This body holds the shoulder drive of a palletizing arm and carries the upper arm on its side. 300 a year, in dusty, splashed halls.

Datum: the drive's axis, and the face against which the drive is clamped; plus is toward the cover.
- Drive: flange 208 mm across, from −22 to 0, with twelve M6 on a 197 mm circle and a 6 mm dowel. Behind it a 185 mm pilot runs to +22. The motor case behind that is 184 mm across as far as +49, then 163 mm as far as +104, and 5 mm leads pass beside its narrower part.
- Shaft seal 180 x 210 x 8, its outer face at −44; the link that it seals begins at −46.
- Round cover, 222 mm across, seated at +164: 202 mm spigot, four M4 on 212 mm.
- Arm flange: 170 mm across, its face 122 mm from the axis, centred at +56; 130 mm pilot 4 mm long, twelve M6 on 152 mm, one 5 mm dowel.

Leads with plugs 11 mm thick and 22 mm over all must pass from the drive into the arm. The brake can put 1,980 N m through the body, and the motor sheds its heat into it.

A barrel with a side port, hollow throughout, is a casting's shape. At 300 a year I choose A356, sand-cast with one core and then milled; cutting it from solid would turn most of the block into chips.

The barrel is 222 mm across, flush with the cover, and its wall is 8 mm. That leaves a 206 mm room, so the leads and their 11 mm thick plugs have 21.5 mm beside the narrower part of the motor case. The drive enters from the seal's end through a 209 mm bore and stops on the clamping face, where the 185 mm pilot centres it.

The port is 170 mm across, to back the whole arm flange, and blends into the barrel with an 8 mm radius. Under the brake's torque the most loaded of its twelve M6 takes about 4 x 1,980 / (12 x 0.152) = 4.3 kN. A 76 mm window lets the plugs through.

Eight grooves, 6 mm wide and 3 mm deep, shed heat opposite the port. They leave only 2.1 mm over the seal's bore, but the wall there holds just the seal.

CAD program (FreeCAD, mm):

```python
"""Upper arm housing. The brief's 0, the face against which the drive is clamped, is at z = 6 here; the arm's port looks along +x."""

import math
import FreeCAD as App
import Part
from FreeCAD import Vector

PITCH = {3: 0.5, 4: 0.7, 5: 0.8, 6: 1, 8: 1.25, 10: 1.5, 16: 2}
TAP_DRILL = {3: 2.5, 4: 3.3, 5: 4.2, 6: 5, 8: 6.8, 10: 8.5, 16: 14}
LEAD_IN = 0.5
RUN_OUT = 3  # pitches of drilled hole under a thread
REAM, PIN_DEPTH = 0.2, 9  # left on the diameter for the reamer; depth of a dowel in a housing
STOCK, MOUTH_DEPTH = 3, 28  # machined off the castings; length of the bore behind a cover

# housing; grooves: count, pitch, width, depth
od, rim, back, ribs = 222, -38, 170, (8, 12, 6, 3)
wall, mouth, seat_ring, seal = 8, 202, 22, (180, 210, 8)
flange_d, case_d, case_flange = 208, 185, 6
seal_z = rim + seal[2]
flange_bore = (flange_d + seal[1]) / 2
ring_end = case_flange + seat_ring

# rings of screws: thread, count, circle, angle of the first, depth of the tapped hole
cover_bolts = (4, 4, 212, 45, 11)
flange_bolts = (6, 12, 197, 15, 15)
port_bolts = (6, 12, 152, 15, 12)
flange_pin = 6
FLANGE_PIN = 5

# side port
port_z, port_d, port_face, port_bore, port_depth, port_blend = 62, 170, 122, 130, 5, 8
port_window, port_pin = (72, 76), 0

UP, DOWN, INWARD = Vector(0, 0, 1), Vector(0, 0, -1), Vector(-1, 0, 0)


def polar(r, angle):
    return r * math.cos(math.radians(angle)), r * math.sin(math.radians(angle))


def ring_points(bolts):
    _, count, pcd, start, _ = bolts
    return [polar(pcd / 2, start + k * 360 / count) for k in range(count)]


def turned(*points):
    """A round piece, from the (diameter, z) corners of its half section.
    A third number at a square corner is its chamfer, or its radius if negative."""
    corners = [Vector(p[0] / 2, 0, p[1]) for p in points]
    edges, last = [], corners[0]
    for i in range(1, len(points)):
        corner = corners[i]
        size = points[i][2] if len(points[i]) == 3 else 0
        before = (corners[i - 1] - corner).normalize()
        after = (corners[(i + 1) % len(corners)] - corner).normalize()
        start, end = corner + before * abs(size), corner + after * abs(size)
        edges.append(Part.makeLine(last, start))
        if size > 0:
            edges.append(Part.makeLine(start, end))
        elif size < 0:
            middle = corner + (before + after) * (-size * (1 - math.sqrt(0.5)))
            edges.append(Part.Arc(start, middle, end).toShape())
        last = end
    edges.append(Part.makeLine(last, corners[0]))
    return Part.Face(Part.Wire(edges)).revolve(Vector(0, 0, 0), Vector(0, 0, 1), 360)


def sideways(shape, x, z):
    """Lays a piece along the port: its z runs along the housing's x, its x along the housing's y."""
    shape.Placement = App.Placement(Vector(x, 0, z), App.Rotation(Vector(1, 1, 1), 120))
    return shape


def fillet_junction(shape, radius):
    """Rounds the curve where two crossing cylinders meet."""
    return shape.makeFillet(radius, [e for e in shape.Edges if isinstance(e.Curve, Part.BSplineCurve)])


def drill(shape, places, direction, d, depth):
    return shape.cut([Part.makeCylinder(d / 2, depth, p, direction) for p in places])


def tap(shape, places, direction, m, depth):
    """Blind threads, with the drilled hole under them."""
    shape = drill(shape, places, direction, m, depth)
    return drill(shape, places, direction, TAP_DRILL[m], depth + RUN_OUT * PITCH[m])


def ream(shape, places, direction, d, depth):
    """Blind dowel holes, with the drilled hole under them."""
    shape = drill(shape, places, direction, d, depth)
    return drill(shape, places, direction, d - REAM, depth + 1)


# Cooling grooves opposite the port: y and the x of the floor of each.
count, pitch, rib_width, rib_depth = ribs
groove_ys = [(k - (count - 1) / 2) * pitch for k in range(count)]
grooves = [(y, rib_depth - math.sqrt(od ** 2 / 4 - y * y)) for y in groove_ys]

# The outside of a T-shaped housing: a barrel, a side port and the blend between them.
barrel = Part.makeCylinder(od / 2, back - rim, Vector(0, 0, rim))
# the barrel's seam lies in a cooling groove
barrel.rotate(Vector(0, 0, 0), Vector(0, 0, 1), 180 - math.degrees(math.asin(pitch / od)))
skin = barrel.fuse(sideways(Part.makeCylinder(port_d / 2, port_face), 0, port_z))
skin = fillet_junction(skin, port_blend)

# What the core leaves hollow: the barrel's room, the port's room and the cable way between them.
prints = 20
front, ring, main, core_mouth = flange_bore - 2 * STOCK, case_d - 2 * STOCK, od - 2 * wall, mouth - 2 * STOCK
room = sideways(Part.makeCylinder(port_bore / 2 - STOCK, port_face + prints), 0, port_z).cut(barrel)
room = fillet_junction(room, 3)
room = room.fuse(sideways(Part.makeCylinder(port_window[1] / 2, od / 2 + 4), 0, port_window[0]))
room = room.fuse(turned(
    (0, rim - prints), (front, rim - prints), (front, case_flange - STOCK, -3), (ring, case_flange - STOCK),
    (ring, ring_end), (main, ring_end, -4), (main, back - MOUTH_DEPTH), (core_mouth, back - MOUTH_DEPTH + 10),
    (core_mouth, back + prints), (0, back + prints)))
housing = skin.cut(room)

# Seats for the lip seal and the drive
housing = housing.cut(turned(
    (0, rim), (seal[1] + 2 * LEAD_IN, rim), (seal[1], rim + LEAD_IN), (seal[1], seal_z), (flange_bore, seal_z),
    (flange_bore, case_flange), (case_d, case_flange, LEAD_IN), (case_d, ring_end), (0, ring_end)))
housing = tap(housing, [Vector(x, y, case_flange) for x, y in ring_points(flange_bolts)], UP,
              flange_bolts[0], flange_bolts[4])
housing = ream(housing, [Vector(flange_bolts[2] / 2, 0, case_flange)], UP, flange_pin, PIN_DEPTH)

# Cover seat
housing = housing.cut(turned(
    (0, back - MOUTH_DEPTH), (mouth, back - MOUTH_DEPTH), (mouth, back - 1), (mouth + 2, back), (0, back)))
housing = tap(housing, [Vector(x, y, back) for x, y in ring_points(cover_bolts)], DOWN,
              cover_bolts[0], cover_bolts[4])

# Cooling grooves
housing = housing.cut([Part.makeBox(20, rib_width, back - rim + 2, Vector(x - 20, y - rib_width / 2, rim - 1))
                       for y, x in grooves])

# Port bore
housing = housing.cut(sideways(turned(
    (0, -port_depth), (port_bore, -port_depth), (port_bore, -LEAD_IN), (port_bore + 2 * LEAD_IN, 0), (0, 0)),
    port_face, port_z))

# Flange holes
housing = tap(housing, [Vector(port_face, x, port_z + y) for x, y in ring_points(port_bolts)], INWARD,
              port_bolts[0], port_bolts[4])
pin_x, pin_y = polar(port_bolts[2] / 2, port_pin)
housing = ream(housing, [Vector(port_face, pin_x, port_z + pin_y)], INWARD, FLANGE_PIN, PIN_DEPTH)

result = housing
Part.show(result)
```
